Please design the plate that holds the outer bearing of a hoist's chain wheel. It closes a stack of two guide halves in a pocket of the housing.

Datum: the guides' outer face; coordinates (rearward, up) from the load chain at wheel height. The wheel's axis is at (24, 0). Its 6205 bearing, 52 across, lies from 1 to 16 mm outward of the datum and needs 0.25 mm of end play. It sees 1.6 kN in normal work and up to 7.5 kN at the motor's peak.

The pocket spans -17.05 to 92.05 and -54.55 to 41.05, with R11 corners, and is open outward for 40 mm. M6 x 60 screws clamp the stack at (-7, 30), (81, 30), (81, -22) and (22, -45). They must reach 42 mm inward of the datum, through the guides into the housing.

The open side gets dust and water. Fitters must be able to draw the plate out with the motor in place. 600 a year.

The screws settle the thickness. A 60 mm screw that ends 42 mm inside has its head seat 18 mm out. With 6 mm counterbores to sink the heads, the plate is 24 mm thick.

That leaves room for a blind seat: 52 mm across and 16.25 deep, which gives the bearing its 0.25 mm of play. A 44 mm relief behind it keeps the inner ring free. The floor that remains is 6.5 mm thick and shields the bearing on the open side without a seal or cap.

It is milled from S355 plate. Steel grows with the bearing when warm, where an aluminium seat would open. Pressure in the seat is low, 7,500 / (52 x 15) = 9.6 MPa, so no harder steel is needed.

The outline is 109 x 95.5 mm with R12 corners, 0.05 mm from the pocket's walls. Chamfers of 0.5 mm start it in the pocket, and two M6 threads in the outer face take pullers.

The model, in CadQuery:

```python
"""Bearing plate.

x points outward from the middle of the load chain, so the guides' outer face, the brief's datum, lies at x = 16; y points rearward and z up.
"""

import cadquery as cq

POINT = 0.3  # height of a 118 degree drill's point, in diameters
LEAD_IN = 0.5

END_FLOAT = 0.25
B6205 = (25, 52, 15)
WHEEL_AXIS = (24, 0)  # y, z
GUIDE_HALF = 16
WHEEL_SHOULDER = GUIDE_HALF + 1
GUIDE_BOX = (-17, 92, -54.5, 41)  # y0, y1, z0, z1: guides and bearing plate draw out past the motor
GUIDE_SCREWS = [(-7, 30), (81, 30), (81, -22), (22, -45)]
PLATE_PULLERS = [(81, 4), (-6, -18)]
PLATE_END = 40
PLATE_SEAT = [(B6205[1], WHEEL_SHOULDER + B6205[2] + END_FLOAT - GUIDE_HALF), (44, 17.5)]  # diameter, depth
PLATE_THREADS = {"d": 6, "drill": 5, "depth": 16, "thread": 12}

y0, y1, z0, z1 = GUIDE_BOX
plate = (
    cq.Workplane("YZ", origin=(GUIDE_HALF, (y0 + y1) / 2, (z0 + z1) / 2))
    .rect(y1 - y0, z1 - z0)
    .extrude(PLATE_END - GUIDE_HALF)
    .edges("|X")
    .fillet(12)
    .faces("|X")
    .edges()
    .chamfer(LEAD_IN)
)

# Stepped bearing seat, from the inner face
(seat_d, seat_depth), (relief_d, relief_depth) = PLATE_SEAT
seat = (
    cq.Workplane("XY", origin=(GUIDE_HALF, *WHEEL_AXIS))
    .polyline([
        (0, 0),
        (0, seat_d / 2 + LEAD_IN),
        (LEAD_IN, seat_d / 2),
        (seat_depth, seat_d / 2),
        (seat_depth, relief_d / 2),
        (relief_depth, relief_d / 2),
        (relief_depth, 0),
    ])
    .close()
    .revolve(360, (0, 0, 0), (1, 0, 0))
)
plate = plate.cut(seat)

# Counterbored screw holes, from the outer face
plate = (
    plate.faces(">X")
    .workplane(origin=(0, 0, 0))
    .pushPoints(GUIDE_SCREWS)
    .cboreHole(6.6, 11, 6)
)

# Tapped puller holes, from the outer face
d, drill, depth, thread = PLATE_THREADS.values()
puller = (
    cq.Workplane("XY")
    .polyline([
        (0, 0),
        (0, d / 2),
        (-thread, d / 2),
        (-thread, drill / 2),
        (-depth, drill / 2),
        (-depth - POINT * drill, 0),
    ])
    .close()
    .revolve(360, (0, 0, 0), (1, 0, 0))
)
for y, z in PLATE_PULLERS:
    plate = plate.cut(puller.translate((PLATE_END, y, z)))

result = plate
```
